- Lower nose of a camera quadcopter. Datum: midway between the four rotors, on the ground, nose -y, z up, mm. Width 28.6.
- Frame above: screws up at (±17, -11.5), joint z 21.3. Shell screws pass at (±16.4, -43.3), heads z 23.4, joint z 24.5. Nose cover sits at z 32.5, 10 mm screws at (±11.8, -53.5).
- Tilt unit rests at z 24.5, screwed down at (±7.6, -21.2). Its head, 19 wide, turns about y -47, z 34, sweeping radius 15.8; its Ø18.4 barrel must stop soon after straight down.
- Video board 23 x 1 x 22, upright at y -17.2. Downward camera 6 x 6 at (-3.5, -28). Infrared receiver Ø4 at (-5, -13), facing down; emitter Ø3 at (6.5, -30.3, 18.4), facing ahead.
- Battery behind y -5.85, underside z 10.3: its barb, 6 wide, drops to z 10.65 at y -7.7. It pushes a plug whose back is at (7.5, -12.3), underside z 15.2.
- Knocks of 8 N; 200,000 yearly; straight-opening moulds.

This tub gathers everything in the nose so that it can be fitted on the bench, from above, before it joins the frame. It is moulded in white ABS with a 1.1 mm floor.

The floor steps up toward the front: z 10.3 by the battery, 15 under the downward camera, then 22.3 and 25.8. An open slot lets the head swing down through it. Behind the slot a 7.7 mm wide wall, up to z 23.6, meets the barrel about 7° past straight down.

Ribs at both sides guide the video board's edges. A square frame seats the camera, and a half-round cradle the emitter, so each drops in.

The battery's barb falls into a 6.6 mm wide slot in the floor. A 1.2 mm wall directly behind the plug takes the push of the pack, so its solder joints do not.

Side ears carry the frame and shell screws; all draw straight out of the mould.

The part in CadQuery (millimetres):

```python
"""Chin."""

import math
import cadquery as cq

WALL, STIFF_WALL = 0.95, 1.1
DRAFT, LONG_DRAFT = 0.75, 0.55
SCREW_D = 1.4
PILOT_D, CLEAR_D, SINK_D = 1.1, 1.6, 2.9
MIDDLE_SCREW = 5
PILOT_SPARE = 0.6
FLOOR_Z = 21.3
SEAM_Z = 24.5
LUG_SEAT_Z = 23.4
BODY_W = 14.3
NOSE_Z = 32.5
TIP_Y, TIP_W, CHEEK_Y, TIP_BLOCK_Y, TIP_Z = -58, 11.4, -53.4, -51.8, 25.8
SLOT_W, SLOT_Y, SLOT_R = 10.1, -36.3, 1.2
TIP_SCREW, TIP_SEAT_Z = (11.8, -53.5), 26.8
EAR_SCREW, EAR_D, EAR_Z = (16.4, -43.3), 4.2, 22.3
CHIN_SCREW, CHIN_SEAT_Z = (17, -11.5), 20.2
BELLY_Z, BAY_Y, CHIN_STEP_Y, FLOW_Z = 10.3, -6, -15, 15
BELLY_TOP, FLOW_TOP = BELLY_Z + STIFF_WALL, FLOW_Z + STIFF_WALL
CHIN_KEEL = ((BAY_Y + 1, BELLY_Z), (-20.5, BELLY_Z), (-23, FLOW_Z), (-33, FLOW_Z), (-37.6, EAR_Z), (-46, EAR_Z), (-51, TIP_Z), (TIP_Y - 1, TIP_Z))
FLOW_AT = (-3.5, -28)
FLOW_SIZE = 6
RECEIVER_AT, RECEIVER_D = (-5, -13), 4
FRONT_EMITTER = (6.5, -30.3, 18.4)
VIDEO_Y, VIDEO_SIZE = -17.2, (23, 1, 22)
PACK_FOOT_W = 13.3
LATCH_W = 8
BARB_Y = -7.7
BARB_PLAY = 0.3
CHARGER_Z = 15
CHARGER_T = 0.8
CHARGER_TOP = CHARGER_Z + CHARGER_T
POWER_X = 7.5
POWER_PITCH = 3.2
POWER_SIZE = (7, 5.3, 3.6)
POWER_PLUG = (8.2, 5)
POWER_PLUG_Y = -7.3
POWER_Z = CHARGER_TOP + POWER_SIZE[2] / 2
POWER_POLES = (POWER_X - POWER_PITCH / 2, POWER_X + POWER_PITCH / 2)  # plus, minus
PLATE_X = 9.8
STOP_W = 4
STOP_Z = 23.6
SHELF_Z = 24.5
SHELF_T = 1.3
SHELF_SCREW = (7.6, -21.2)
SIDES = (1, -1)


def polar(r, angle, about=(0, 0)):
    return about[0] + r * math.cos(math.radians(angle)), about[1] + r * math.sin(math.radians(angle))


def lean(height, draft=DRAFT):
    return abs(height) * math.tan(math.radians(draft))


def both(*points):
    """Each point (x, y) and its image on the other side of the aircraft."""
    return [(side * x, y) for x, y in points for side in SIDES]


def mirrored(half):
    """A closed outline from its half at positive x."""
    return [*half, *((-x, y) for x, y in reversed(half))]


def brick(xs, ys, zs):
    (x0, x1), (y0, y1), (z0, z1) = sorted(xs), sorted(ys), sorted(zs)
    return cq.Workplane("XY", origin=(x0, y0, z0)).box(x1 - x0, y1 - y0, z1 - z0, centered=False)


def facing(at, root, tip):
    """A level workplane at root that faces tip."""
    return cq.Workplane(cq.Plane((*at, root), (1, 0, 0), (0, 0, math.copysign(1, tip - root))))


def rib(xs, ys, root, tip, draft=0.6):
    (x0, x1), (y0, y1) = sorted(xs), sorted(ys)
    middle = ((x0 + x1) / 2, (y0 + y1) / 2)
    return facing(middle, root, tip).rect(x1 - x0, y1 - y0).extrude(abs(tip - root), taper=draft)


def post(at, d, root, tip, draft=DRAFT):
    """A round boss or core pin, d across at its root."""
    return facing(at, root, tip).circle(d / 2).extrude(abs(tip - root), taper=draft)


def turned(profile, at=(0, 0)):
    """A profile of (radius, height) revolved about an upright axis."""
    return cq.Workplane("XZ").polyline(profile).close().revolve(360, (0, 0, 0), (0, 1, 0)).translate((*at, 0))


def pilot(at, mouth, tip):
    """The cored hole for a thread-forming screw, with its lead-in."""
    way = math.copysign(1, tip - mouth)
    end = tip + way * PILOT_SPARE
    return turned([(0, mouth), (SCREW_D / 2, mouth), (PILOT_D / 2, mouth + way * 0.25), (PILOT_D / 2, end), (0, end)], at)


def screw_sink(at, foot, seat, top):
    """A counterbore from foot up to the seat of the head, and the clearance hole above it."""
    return turned([(0, foot), (SINK_D / 2, foot), (SINK_D / 2, seat), (CLEAR_D / 2, seat), (CLEAR_D / 2, top), (0, top)], at)


def inset_line(points, by):
    """A polyline moved to its right by a wall's thickness."""
    ways = [(cq.Vector(*b) - cq.Vector(*a)).normalized() for a, b in zip(points, points[1:])]
    sides = [cq.Vector(w.y, -w.x) for w in ways]
    moved = [cq.Vector(*p) + (a + b) * (by / (1 + a.dot(b))) for p, a, b in zip(points, [sides[0], *sides], [*sides, sides[-1]])]
    return [(p.x, p.y) for p in moved]


def across(shape):
    return shape.mirror("YZ")


def cheek_profile():
    """The rounded, chamfered front of the cheeks."""
    out = BODY_W + 0.4
    setback = (CHEEK_Y - TIP_Y) * (out - TIP_W) / (BODY_W - TIP_W)
    sections = []
    for x, back_by in ((-out, setback), (-TIP_W, 0), (TIP_W, 0), (out, setback)):
        front, r = TIP_Y + back_by, 10 - 0.6 * back_by
        centre = (front + 0.1 + r, NOSE_Z + 1)
        start, middle, end = (polar(r, a, centre) for a in (180, 150, 120))
        sections.append(
            cq.Workplane("YZ", origin=(x, 0, 0))
            .moveTo(*start)
            .threePointArc(middle, end)
            .lineTo(end[0] + 19, end[1] + 11)
            .lineTo(0, 55)
            .lineTo(0, 10)
            .lineTo(front - 0.25, 10)
            .close()
            .val()
        )
    return cq.Workplane(obj=cq.Solid.makeLoft(sections, True))


def head_slot(low, high):
    """The slot that the head swings in; it widens upward."""
    outline = cq.Sketch().rect(2 * (SLOT_W + lean(high - NOSE_Z, 0.6)), 30).vertices().fillet(SLOT_R)
    return facing((0, SLOT_Y - 15), high, low).placeSketch(outline).extrude(high - low, taper=0.6)


def behind_tips(top, bottom):
    """All that lies behind the solid tips of the cheeks; it narrows toward bottom."""
    return rib((-20, 20), (TIP_BLOCK_Y, 10), top, bottom)


def belly(flank, inset, top):
    """A tub across the aircraft, with rounded bilges."""
    return (
        cq.Workplane("XZ", origin=(0, 60, 0))
        .polyline(mirrored([(PACK_FOOT_W - inset, BELLY_Z + inset), *flank, top]))
        .close()
        .extrude(125)
        .edges("|Y")
        .edges("<Z")
        .fillet(2 - inset)
    )


def chin_body(inset=0.0):
    flank = [(BODY_W - 1.15 * inset, FLOOR_Z), (BODY_W + 0.1 - 1.18 * inset, SEAM_Z)]
    keel = inset_line(CHIN_KEEL, inset)
    side = cq.Workplane("YZ").polyline([*keel, (keel[-1][0], 40), (keel[0][0], 40)]).close().extrude(20, both=True)
    return belly(flank, inset, (BODY_W - inset, NOSE_Z + inset)).intersect(side)


def behind_chin():
    rim = FLOOR_Z + WALL
    side = [(BAY_Y, BELLY_Z - 1), (5, BELLY_Z - 1), (5, 35), (CHIN_STEP_Y - 0.5, 35), (CHIN_STEP_Y, rim), (BAY_Y - 1.6, rim), (BAY_Y - 1.6, FLOOR_Z - 0.1), (BAY_Y - 0.15, FLOOR_Z - 0.1)]
    return cq.Workplane("YZ").polyline(side).close().extrude(20, both=True)


def shelf_faces(x):
    """The heights of the drafted shelf of the tilt bracket, under and over a screw."""
    taper = lean(PLATE_X - x, LONG_DRAFT)
    return SHELF_Z + taper, SHELF_Z + SHELF_T - taper


def chin_pockets_above():
    floor = BELLY_TOP
    x, y, z = FRONT_EMITTER
    return [head_slot(FLOOR_Z - 2, NOSE_Z + 1), behind_chin(),
            *(brick((s * (STOP_W - 0.15), s * (SLOT_W - 0.3)), (SLOT_Y - 1, SLOT_Y + 2), (FLOOR_Z - 0.9, SEAM_Z)) for s in SIDES),
            rib((x - 1.7, x + 1.7), (y - 7, y - 2.5), SEAM_Z, FLOW_Z + 0.3),
            post(FLOW_AT, 4.6, FLOW_TOP + 0.1, FLOW_Z - 0.1, 0), post(RECEIVER_AT, RECEIVER_D + 0.2, floor + 0.1, BELLY_Z - 0.1, 0),
            brick((-LATCH_W / 2 + 0.7, LATCH_W / 2 - 0.7), (BARB_Y - 2, BARB_Y + BARB_PLAY), (BELLY_Z - 0.1, floor + 0.1)),
            *(post(at, CLEAR_D + 0.15, NOSE_Z, TIP_SEAT_Z, 0.6) for at in both(TIP_SCREW))]


def chin_pockets_below():
    x, y = TIP_SCREW
    sink = post(TIP_SCREW, SINK_D, TIP_Z - 0.1, TIP_SEAT_Z, 0).union(brick((SLOT_W - 0.2, x), (y - SINK_D / 2, y + SINK_D / 2), (TIP_Z - 0.1, TIP_SEAT_Z)))
    return [sink, across(sink), *(screw_sink(at, EAR_Z - 0.1, LUG_SEAT_Z, SEAM_Z) for at in both(EAR_SCREW)),
            *(post(at, CLEAR_D, CHIN_SEAT_Z, FLOOR_Z, 0) for at in both(CHIN_SCREW))]


shelf = FLOW_TOP
chin = chin_body().intersect(cheek_profile())

# posts of the tilt bracket and guides of the video board
guides = [rib((s * 10.4, s * 15), (VIDEO_Y + w * 0.55, VIDEO_Y + w * 1.95), BELLY_Z, 22) for s in SIDES for w in SIDES]
guides += [rib((s * (VIDEO_SIZE[0] / 2 + 0.05), s * 15), (VIDEO_Y - 1, VIDEO_Y + 1), BELLY_Z, 22) for s in SIDES]
posts = [post(at, 3.7, BELLY_Z, shelf_faces(at[0])[0]) for at in both(SHELF_SCREW)]
# rests under the bracket's side plates, and the wall that the lens barrel meets just past straight down
posts += [rib((s * (PLATE_X - 0.3), s * 15), (-42, -40.3), FLOOR_Z, SHELF_Z) for s in SIDES]
posts.append(rib((-STOP_W, STOP_W), (SLOT_Y - 1, SLOT_Y + 1.4), FLOW_Z, STOP_Z))
# a wall behind the battery plug takes the push of the pack off its solder joints
y = POWER_PLUG_Y - POWER_PLUG[1] - 0.03
posts.append(rib((POWER_POLES[0] - 1, 15), (y - 1.2, y), BELLY_Z, POWER_Z))

cavity = chin_body(STIFF_WALL).intersect(behind_tips(NOSE_Z + 0.5, BELLY_Z))
for standing in [*guides, *posts]:
    cavity = cavity.cut(standing)
chin = chin.cut(cavity)

for (x, y), low, high in ((EAR_SCREW, EAR_Z, SEAM_Z), (CHIN_SCREW, CHIN_SEAT_Z, FLOOR_Z)):
    ear = post((x, y), EAR_D, low, high, 0).union(brick((BODY_W - 0.6, x), (y - EAR_D / 2, y + EAR_D / 2), (low, high)))
    chin = chin.union(ear).union(across(ear))

# seats of the downward camera and the front emitter
flow_seat = (
    cq.Workplane("XY", origin=(*FLOW_AT, shelf - 0.1))
    .rect(FLOW_SIZE + 0.2 + 2 * STIFF_WALL, FLOW_SIZE + 0.2 + 2 * STIFF_WALL)
    .rect(FLOW_SIZE + 0.2, FLOW_SIZE + 0.2)
    .extrude(1.8)
)
x, y, z = FRONT_EMITTER
emitter_seat = brick((x - 2.5, x + 2.5), (y - 2.4, y - 1.2), (shelf - 0.1, z)).cut(
    cq.Workplane("XZ", origin=FRONT_EMITTER).circle(3.06 / 2).extrude(4)
)
chin = chin.union(flow_seat).union(emitter_seat)

pilots = [pilot(at, shelf_faces(at[0])[0], shelf_faces(at[0])[1] - MIDDLE_SCREW) for at in both(SHELF_SCREW)]
for pocket in [*chin_pockets_above(), *pilots, *chin_pockets_below()]:
    chin = chin.cut(pocket)

result = chin
```
